Keeps a cable cutter's handles shut in the tool bag. It swings on a 3.9 mm pin on the moving handle; all positions are from that pin with the handles shut, x toward the blades and y away from the other handle.
- The frame's wall has a corner at (11.1, 2.7). From there one edge runs down and the other runs toward +x.
- As the handle opens, the pin moves toward +x and +y. The lock must catch the wall's edge early in that movement.
- It lies against the handle's back plate, whose outer face is 0.15 mm in front of the wall's front face.
- A return spring pushes with about 20 N at the catch.
- A gloved thumb sets and frees it; a friction washer on the pin holds it.
- 10,000 a year, used outdoors.

With only 20 N to hold, mild steel will do: DC01 sheet, 1.9 mm thick, pierced, blanked, tumbled and blackened. Lying on the handle's plate, it overlaps the wall's edge by 1.75 mm.

An eye of 4.3 mm radius has a 4.1 mm bore for the pin. From it an arm runs toward the wall and ends in a step. The step's upright face stands about 0.7 mm short of the wall's edge, so the lock drops in without a fight and the handle opens only slightly before it catches. The shoulder above the step comes down on the wall's top edge, which ends the swing at the right place.

Past the shoulder an ear rises to about 12 mm above the pin, for the thumb to push either way. Its corners are rounded 2 mm.

The part in FreeCAD (millimetres):

```python
"""Lock."""

import FreeCAD as App
import Part
from FreeCAD import Vector

LOCK_EDGE = Vector(-110.5, 16, 0)
AXLE_AT = Vector(-96, -7.5, 0)
HANDLE_ANGLE, SWING = -48, 44
LOCK_AT = Vector(-27, 19, 0)
LOCK_D = 4
LOCK_T = 1.9
LOCK_EYE = 4.3
LOCK_PLAY = 0.7
LOCK_TURN = App.Rotation(Vector(0, 0, 1), HANDLE_ANGLE + SWING)
LOCK_STEP = LOCK_EDGE - AXLE_AT - LOCK_TURN.multVec(LOCK_AT)


def outline(corners, thickness):
    """A plate from corners (x, y, radius)."""
    points = [Vector(cx, cy, 0) for cx, cy, _ in corners]
    plate = Part.Face(Part.makePolygon(points + points[:1])).extrude(Vector(0, 0, thickness))
    for cx, cy, radius in corners:
        if radius > 0:
            middle = Vector(cx, cy, thickness / 2)
            edge = min(plate.Edges, key=lambda e: e.CenterOfMass.distanceToPoint(middle))
            plate = plate.makeFillet(radius, [edge])
    return plate


x, y = LOCK_STEP.x, LOCK_STEP.y - 0.05
lock = (
    outline([(0, -LOCK_EYE, 0), (x - LOCK_PLAY, -0.7, 1), (x - LOCK_PLAY, y, 0), (x + 2.5, y, 1.5), (x + 7.7, y + 6.6, 2), (x + 4.2, y + 9.8, 2),
             (x - 1.5, y + 4, 6), (-1.2, LOCK_EYE - 0.2, 0)], LOCK_T)
    .fuse(Part.makeCylinder(LOCK_EYE, LOCK_T))
    .cut(Part.makeCylinder(LOCK_D / 2 + 0.05, LOCK_T))
    .removeSplitter()
)

result = lock
Part.show(result)
```
